A battery pack must not strike its door's latch or hinge when the drone is knocked sideways. Design the buffer that fills the space between them. Seen on the pack's end, the origin is its lower corner on the latch side; u runs across, v up.

- Pack: 92 x 63 mm, 2.5 kg, 11.5 mm from the flat door.
- Strap on the pack: 1.5 mm thick, u 33.5 to 58.5; its buckle covers u 30.5 to 61.5, v 13.5 to 43.5.
- Latch: axis at u 10, v 43, sweeping a radius of 15.5 mm; it stands 6.1 mm in from the flat door.
- Door vents, to stay open: u 25.5 to 66.5, v 28 to 58.
- Hinge leaf: from u 83 outward, above v 23.

The knock is 5 g. The box is damp at times. Two doors a drone make 60 a year.

At 5 g the pack pushes with 2.5 x 9.81 x 5 = 123 N. A stiff closed-cell foam can take that if it has enough area, and it does not soak up water. Sheet cut by laser needs no tool and is bonded to the door.

The foam is 10 mm thick, so it just lies on the strap, and the pack meets it after 1.5 mm.

The free area on the door is L-shaped, and so is the stop. A foot of 80 x 25 mm runs under latch and vents. An arm 14 mm wide rises to 61 mm between vents and hinge leaf, so that the pack is held high up as well as low down. The foot has a notch of 34 x 13 mm for the buckle, with 1.5 mm to spare at each side.

About 2,060 mm² remains, which gives 0.06 MPa. The latch leaves the pack 11.5 - 6.1 = 5.4 mm to move, and the first 1.5 mm are free, so the foam may give 3.9 mm at most. Its grade must give no more than 3 mm at 0.06 MPa. All corners have a 2 mm radius.

The part in CadQuery (millimetres):

```python
"""Door stop. Stiff foam, bonded inside the door; turned about, it is the other door's. It lies on the strap, and takes the pack's sideways push before latch or hinge can.
The origin is midway between the two packs, at half the box's height: the brief's u is x - 12, and its v is y + 43."""

import cadquery as cq

SKID = 20
TRAY_T = 3
TRAY_TOP = SKID + TRAY_T
BOX_W = 248
BOX_T = 1.5
BOX_POST = 12
BOX_POST_X = (BOX_W - BOX_POST) / 2 - BOX_T
LEAF_W = 13.5
LEAF_SCREW = 8
DOOR_HINGE_X = BOX_POST_X - LEAF_SCREW
PACK_H = 63
PACK_X = 58
PAD_T = 3
PACK_TOP = TRAY_TOP + PAD_T + PACK_H
STOP_T = 10
DOOR_STOP_W, DOOR_STOP_H, DOOR_STOP_ARM, BUCKLE_ROOM = 80, 25, 14, (34, 13)  # the end stop on each door, clear of latch, vents, hinge and buckle
PLATE_T = 2
HUB_FLOOR = 117
BOX_TOP = HUB_FLOOR - PLATE_T
BOX_H = BOX_TOP - TRAY_TOP
BOX_MID = TRAY_TOP + BOX_H / 2

edge, foot = DOOR_HINGE_X - LEAF_W - 1, PACK_TOP - PACK_H - BOX_MID
arm = (
    cq.Workplane("XY")
    .box(DOOR_STOP_ARM, PACK_H - 2, STOP_T, centered=False)
    .translate((edge - DOOR_STOP_ARM, foot, 0))
)
buckle = (
    cq.Workplane("XY")
    .box(*BUCKLE_ROOM, STOP_T, centered=(True, False, False))
    .translate((PACK_X, foot + DOOR_STOP_H - BUCKLE_ROOM[1], 0))
)
stop = (
    cq.Workplane("XY")
    .box(DOOR_STOP_W, DOOR_STOP_H, STOP_T, centered=False)
    .translate((edge - DOOR_STOP_W, foot, 0))
    .union(arm)
    .cut(buckle)
    .edges("|Z")
    .fillet(2)
)

result = stop
```
